- One strut in a column of tubes inside a soft finger. The column guides a string and carries its pull, so that the silicone isn't squashed.
- Datum: the lower fold line. The upper one lies 30.1 mm along the tube. Both pass 1.5 mm behind the string's axis; the lower is 5° out of square with it.
- Below: a tube that ends in a groove of 1.05 mm radius on the lower line. Above: a tube that begins with a round nose of 1 mm radius on the upper line.
- Both joints fold 0 to 90°, toward the string's side.
- String: two 0.7 mm strands, sliding.
- Compression: 60 N, in every position.
- Gripped by silicone all round; dry, a trace of grease at the joints.
- Quantity: 20 a year.

At full fold the nose above bears on the thin back lip of this tube's groove, at an estimated 17 MPa, still to be tested. PTFE would slide better but creep there, so I take acetal.

The tube is 6 mm outside. A 4 mm tube would end 2 mm behind the axis, and a 1 mm nose on the fold line reaches to 2.5 mm. The 2 mm bore passes both strands side by side, which need 1.4 mm. Plain mitres would leave a sharp edge at the front of both bore mouths, 45° at the nose and 40° at the groove. At full fold the string turns 45° over each edge and slides there under 60 N, which would fray it. So both edges have a 0.5 mm radius round the front half of the bore, and are polished.

The lower end is milled to a 1 mm nose and the upper to a 1.05 mm groove, in the same set-ups so that the two lie parallel. In front of the joints the ends are mitred, 45° at the nose and 50° at the groove, so that neighbouring tubes can fold to 90° without touching. From root to root it measures 29.6 mm. The missing 0.5 mm lets the slanting lower joint seat with the first pull.

CAD program (FreeCAD, mm):

```python
"""Long stub liner."""

from math import cos, radians, sin
import FreeCAD as App
import Part
from FreeCAD import Vector

FLAT_Y = -7
NOTCHES = (8, 37, 63)
NOTCH_DEPTH = 6
PIVOT_Y = FLAT_Y + NOTCH_DEPTH  # a notch folds about its root
FLEXOR_Y = -2.5
FLEXOR_LINER_D = 6
LINER_BORE = 2
NOSE_R, NOSE_BACK, NOSE_NECK, NOSE_RELIEF_R, NOSE_MITRE = 1, 30, 30, 0.85, 45
GROOVE_R, GROOVE_LIP, GROOVE_MITRE = 1.05, 25, 50
MITRE_LIP = 3  # from a notch's middle to the front of a liner's bore mouth, before that is rounded
MOUTH_R = 0.5  # the string turns and slides over the front of both mouths; polished
CREASE_PLAY = 0.5  # the liners cross the crease aslant; its noses seat with the first pull
CREASE_Z = 61
FINGERS = {"little": (-16, 71, -15), "ring": (-6, 83, -5), "middle": (6, 83, 5), "index": (16, 71, 15)}


def make_liner(d, bore, length):
    return Part.makeCylinder(d / 2, length).cut(Part.makeCylinder(bore / 2, length))


HEEL_Y = PIVOT_Y - FLEXOR_Y  # nose and groove lie so far behind a liner's axis
HEEL = Vector(0, HEEL_Y, 0)


def polar(r, angle):
    """A vector in the YZ plane, its angle counted from +y toward +z."""
    return Vector(0, r * cos(radians(angle)), r * sin(radians(angle)))


def nose_outline():
    """A flexor liner's near end, as y and z, from its back to its front."""
    start = HEEL + polar(NOSE_R, -NOSE_BACK)
    neck = HEEL + polar(NOSE_R, 180 - NOSE_NECK)
    relief = neck + polar(NOSE_RELIEF_R, 180 - NOSE_NECK)
    mitre = relief + polar(NOSE_RELIEF_R, 90 - NOSE_MITRE)
    return [
        Part.LineSegment(start + polar(FLEXOR_LINER_D / 2, 90 - NOSE_BACK), start).toShape(),
        Part.Arc(start, HEEL + polar(NOSE_R, -90), neck).toShape(),
        Part.Arc(neck, relief + polar(NOSE_RELIEF_R, 0), mitre).toShape(),
        Part.LineSegment(mitre, mitre + polar(FLEXOR_LINER_D + 2, 180 - NOSE_MITRE)).toShape(),
    ]


def groove_outline():
    """Its far end, likewise."""
    start = HEEL + polar(GROOVE_R, -GROOVE_LIP)
    mitre = HEEL + polar(GROOVE_R, GROOVE_MITRE - 180)
    return [
        Part.LineSegment(start + Vector(0, FLEXOR_LINER_D / 2, 0), start).toShape(),
        Part.Arc(start, HEEL + polar(GROOVE_R, -90), mitre).toShape(),
        Part.LineSegment(mitre, mitre + polar(FLEXOR_LINER_D + 3, 180 + GROOVE_MITRE)).toShape(),
    ]


def liner_end(outline, way):
    """What an outline cuts from a liner; the liner's end lies toward way."""
    back = outline[0].Vertexes[0].Point
    front = outline[-1].Vertexes[-1].Point
    closing = Part.makePolygon([
        front,
        Vector(0, front.y, way * FLEXOR_LINER_D),
        Vector(0, back.y, way * FLEXOR_LINER_D),
        back,
    ])
    face = Part.Face(Part.Wire(outline + closing.Edges))
    return face.translated(Vector(-FLEXOR_LINER_D, 0, 0)).extrude(Vector(2 * FLEXOR_LINER_D, 0, 0))


def make_flexor_liner(length):
    """From the root of one notch to that of the next."""
    liner = make_liner(FLEXOR_LINER_D, LINER_BORE, length + 2 * NOSE_R).translated(Vector(0, 0, -2 * NOSE_R))
    liner = liner.cut(liner_end(nose_outline(), -1))
    liner = liner.cut(liner_end(groove_outline(), 1).translated(Vector(0, 0, length)))
    # Only the front half's mouths are rounded, so that nose and groove stay whole
    front_half = Part.makeBox(2 * FLEXOR_LINER_D, FLEXOR_LINER_D, length + 4 * NOSE_R,
                              Vector(-FLEXOR_LINER_D, -FLEXOR_LINER_D, -2 * NOSE_R))
    back = liner.cut(front_half)
    front = liner.common(front_half)
    mouths = []
    for z in (MITRE_LIP, length - MITRE_LIP):
        lip = Part.Vertex(0, -LINER_BORE / 2, z)
        mouths.append(min(front.Edges, key=lambda e: e.distToShape(lip)[0]))
    rounded = front.makeFillet(MOUTH_R, mouths)
    return rounded.fuse(back).removeSplitter()


STUB_L = {finger: (root - CREASE_Z) / cos(radians(fan)) + NOTCHES[0] for finger, (_, root, fan) in FINGERS.items()}  # from the crease to the first notch

result = make_flexor_liner(round(STUB_L["middle"] - CREASE_PLAY, 1))
Part.show(result)
```
